A servo motor stands upright on a robot's turntable and drives a pinion below it. Design the pedestal between them, which also holds the pinion's bearing.

Heights are from the turntable's seat. The seat has a 70 mm H7 pilot bore, 22 deep, and four M8 threads on a 154 mm circle. The motor's face is at 129 mm. It has a 180 mm square flange, a 114.3 mm spigot and four M12 screws on a 200 mm circle, and weighs 28 kg.

The pinion comes in from above with its 50 x 80 x 16 bearing already fitted. Its teeth are 60 mm across. The bearing's lower face sits at 8 mm, under a circlip, with a 50 x 80 x 8 lip seal at 29 mm. The tooth force is 2.4 kN, acting 32 mm below the seat. The pedestal turns with the robot in a dusty hall. Yearly need: 360.

One part should carry pilot, bearing seat and motor spigot, so that all three can be turned on one axis. I cast it in A356 in sand and turn the fits.

The bottom bore is 63 mm, which lets the 60 mm teeth through and still leaves a shoulder under the 80 mm bearing. Above the bearing come the circlip groove and the seal's seat, then a 96 mm bore up to the motor.

The neck is 124 mm outside, so its wall is 14 mm beside the wide bore and 22 at the bearing. The foot is 180 mm across and 17 thick. The top is a 200 mm square with rounded corners, 34 mm thick at the corners and 35.4 at the neck, tapped right through for the M12 screws.

The top hides the foot screws. Four 14 mm holes straight above them pass the 13 mm heads and the key.

Drawn from the sand along its axis, the pattern would lock behind the foot. So it lies on its side and parts through the axis, from corner to corner of the top, and the core's box parts the same way. The round faces and the top's four sides then come free without draft. The top's underside would drag if it were flat, so it slopes 1.5 degrees, with the metal added toward the neck.

In sharp corners between the neck and foot or top, the metal can tear as it cools, so both have a 5 mm radius. The top of the foot is cast with the same slope and at least 3 mm over, then turned flat at 17 mm, together with its radius. The screw heads start 8.5 mm from the neck, so they sit on the flat, 3.5 mm clear of the radius.

CAD program (CadQuery, mm):

```python
"""Motor pedestal, upright on the pinion's axis. Z counts from the robot's floor: the turntable's seat lies at z = 402."""

import math
import cadquery as cq

PEDESTAL_Z = 402
MOTOR_Z = 531
SLOPE = math.tan(math.radians(1.5))  # draft
TIGHT = 0.03  # off a bore that grips a bearing's outer ring, N7
CLEAR = {3: 3.4, 4: 4.5, 5: 5.5, 6: 6.6, 8: 9, 10: 11, 12: 13.5, 16: 17.5, 20: 22}
MOTOR_SPIGOT, MOTOR_BOLT_R, MOTOR_BOLT = 114.3, 100, 12

PEDESTAL_BOLT_R = 77
SLIP = 0.015
PINION_BEARING = (50, 80, 16)
PINION_BEARING_Z = 410
CLIP_GROOVE, CLIP_THICKNESS = 83.5, 2.5  # diameter at the groove's floor
PINION_CLIP_Z = PINION_BEARING_Z + PINION_BEARING[2]
PEDESTAL_FOOT, PEDESTAL_NECK, PEDESTAL_SQUARE = 419, 497, 200
NECK_R = 62
PEDESTAL_ROOT = PEDESTAL_NECK - (114 - NECK_R) * SLOPE  # the top's underside slopes down to here at the neck; the pattern parts through the axis
PEDESTAL_ROUND = 5  # where the neck meets foot and top

centring_r = 35 - 4 * SLIP
spigot_r = MOTOR_SPIGOT / 2
bearing_r = PINION_BEARING[1] / 2 - TIGHT / 2
clip_top = PINION_CLIP_Z + CLIP_THICKNESS + 0.15

# Half section (r, z), with its chamfers
PEDESTAL = [
    (31.5, PEDESTAL_Z - 12),
    (centring_r - 1, PEDESTAL_Z - 12),
    (centring_r, PEDESTAL_Z - 11),
    (centring_r, PEDESTAL_Z),
    (89, PEDESTAL_Z),
    (90, PEDESTAL_Z + 1),
    (90, PEDESTAL_FOOT),
    (NECK_R, PEDESTAL_FOOT),
    (NECK_R, PEDESTAL_ROOT),
    (114, PEDESTAL_NECK),
    (114, MOTOR_Z - 1),
    (113, MOTOR_Z),
    (spigot_r + 1, MOTOR_Z),
    (spigot_r, MOTOR_Z - 1),
    (spigot_r, MOTOR_Z - 6),
    (48.5, MOTOR_Z - 6),
    (48, MOTOR_Z - 6.5),
    (48, 440),
    (bearing_r + 1, 440),
    (bearing_r, 439),
    # circlip's groove
    (bearing_r, clip_top),
    (CLIP_GROOVE / 2, clip_top),
    (CLIP_GROOVE / 2, PINION_CLIP_Z),
    (bearing_r, PINION_CLIP_Z),
    # bearing's seat
    (bearing_r, PINION_BEARING_Z),
    (36, PINION_BEARING_Z),
    (36, PINION_BEARING_Z - 2),
    (31.5, PINION_BEARING_Z - 2),
]

pedestal = (
    cq.Workplane("XZ")
    .polyline(PEDESTAL)
    .close()
    .revolve(360, (0, 0, 0), (0, 1, 0))
    .edges("%CIRCLE")
    .filter(lambda e: abs(e.radius() - NECK_R) < 1e-4)
    .fillet(PEDESTAL_ROUND)
    .intersect(cq.Workplane("XY").box(PEDESTAL_SQUARE, PEDESTAL_SQUARE, 3 * MOTOR_Z))
)

# driver's ways
driver_ways = (
    cq.Workplane("XY", origin=(0, 0, MOTOR_Z))
    .polarArray(PEDESTAL_BOLT_R, 0, 360, 4)
    .circle(14 / 2)
    .extrude(PEDESTAL_ROOT - MOTOR_Z)
)

# motor screws
motor_screws = (
    cq.Workplane("XY", origin=(0, 0, MOTOR_Z))
    .polarArray(MOTOR_BOLT_R, 45, 360, 4)
    .circle(MOTOR_BOLT / 2)
    .extrude(PEDESTAL_ROOT - MOTOR_Z)
)

# foot screws
foot_screws = (
    cq.Workplane("XY", origin=(0, 0, PEDESTAL_Z))
    .polarArray(PEDESTAL_BOLT_R, 0, 360, 4)
    .circle(CLEAR[8] / 2)
    .extrude(PEDESTAL_FOOT - PEDESTAL_Z)
)

result = pedestal.cut(driver_ways).cut(motor_screws).cut(foot_screws)
```
